- Driven belt wheel that tilts a camera head; 5:1 from a 16-tooth pinion flanged on both sides.
- Datum: tilt axis and the steel arm's face, z outward, mm. 0° is straight down, head level; tilting up turns it toward minus.
- Belt: GT2, 4 wide, z 1.6 to 5.6.
- Hub: nose 14.5, face at z 7.3, M3 threads at radius 10.75, at 70°, 180° and 290°.
- Slotted light sensor at 0°: body from radius 28, slot to radius 32, 3 wide about z 6.55. It must stay dark whenever the head looks down, and clear when it looks up.
- Fixed 9° stops at ±71°, radius 17 to 21.8, up to z 4.8. Travel ends 32° down and 92° up. A fixed flange of radius 22 reaches z 2.
- Loads: 145 N mm from the belt, 3 N m on the stops.
- 20,000 a year.

Five times 16 gives 80 teeth. Teeth, flag and stop finger come out of one mould in glass-filled PBT, with nothing to assemble or align.

The pinion already guides the belt on both sides, so one flange is enough here. It is 54 mm across, 1 mm short of the sensor, and the mould parts just beneath it with all the teeth in one half. The teeth run from 0.8 to 5.8 mm. Inside them the rim is hollow to 23 mm radius and turns round the fixed flange.

The flag is a 35° sector of 31 mm radius with its edge at 0°. It covers the whole 32° of downward travel. The finger sits at 30° with the head level, 32° short of the stop for looking down and 92° short of the one for looking up. It hangs 3 mm below the web and overlaps the stops by 2 mm. The 3 N m gives 155 N, or 16 MPa.

The bore is 14.6 mm on the hub's nose. The three uneven holes let it fit one way only.

CAD program (FreeCAD, mm):

```python
"""Tilt pulley."""

import math

import FreeCAD as App
import Part
from FreeCAD import Vector

M3_CLEAR = 3.4
BELT_PITCH = 2
PULLEY_TEETH = 80
PULLEY_R = PULLEY_TEETH * BELT_PITCH / math.tau - 0.254
RIM_R, TEETH_Z, WEB_Z, WEB_TOP, FLANGE_R, FLAG_R = 23, 0.8, 5.8, 7.3, 27, 31
STOP_IN = 17
STOP_SPAN = 9
FINGER_H = 3
TILT_DOWN, TILT_UP = 32, 92
TRUNNION_NECK_D = 14.5
TRUNNION_BOLT_R = 10.75


def polar(r, *angles, z=0):
    return [Vector(r * math.cos(math.radians(a)), r * math.sin(math.radians(a)), z) for a in angles]


BOLT_ANGLES = 70, 180, 290  # uneven, so that flags and stops go on one way only
TRUNNION_SCREWS = polar(TRUNNION_BOLT_R, *BOLT_ANGLES)


def lug(angle, reach, z, span=STOP_SPAN):
    """The outline of a stop. Its flanks point at the axis, so that two stops meet flat."""
    left, right = angle - span / 2, angle + span / 2
    points = polar(STOP_IN, right, left, z=z) + polar(reach, left, right, z=z)
    return Part.makePolygon(points + points[:1])


def pulley(finger_angle, flag_span):
    """A GT2 wheel with one flange, a stop finger, and a flag that darkens the home sensor all along one side of home."""
    teeth_h = WEB_Z - TEETH_Z
    web_h = WEB_TOP - WEB_Z

    gap_angles = [i * 360 / PULLEY_TEETH for i in range(PULLEY_TEETH)]
    gaps = [Part.makeCylinder(0.6, teeth_h, p) for p in polar(PULLEY_R - 0.15, *gap_angles, z=TEETH_Z)]
    cavity = Part.makeCone(RIM_R + 0.1, RIM_R, teeth_h - 0.5, Vector(0, 0, TEETH_Z)).fuse(
        Part.makeCone(RIM_R, RIM_R - 0.5, 0.5, Vector(0, 0, WEB_Z - 0.5))
    )
    rim = Part.makeCylinder(PULLEY_R, teeth_h, Vector(0, 0, TEETH_Z)).cut(gaps).cut(cavity)

    flange = Part.makeCylinder(FLANGE_R, web_h, Vector(0, 0, WEB_Z))
    center = Vector(0, 0, WEB_Z)
    start, middle, end = polar(FLAG_R, -flag_span, -flag_span / 2, 0, z=WEB_Z)
    flag_outline = Part.Wire([
        Part.LineSegment(center, start).toShape(),
        Part.Arc(start, middle, end).toShape(),
        Part.LineSegment(end, center).toShape(),
    ])
    flag = Part.Face(flag_outline).extrude(Vector(0, 0, web_h))
    finger = Part.Face(lug(finger_angle, RIM_R + 0.5, WEB_Z - FINGER_H)).extrude(Vector(0, 0, FINGER_H))
    return rim.fuse(flange.fuse(flag)).fuse(finger).removeSplitter()


holes = [Part.makeCylinder((TRUNNION_NECK_D + 0.1) / 2, WEB_TOP + 1)]
holes += [Part.makeCylinder(M3_CLEAR / 2, WEB_TOP + 1, p) for p in TRUNNION_SCREWS]
wheel = pulley((TILT_UP - TILT_DOWN) / 2, TILT_DOWN + 3).cut(holes).removeSplitter()

result = wheel
Part.show(result)
```
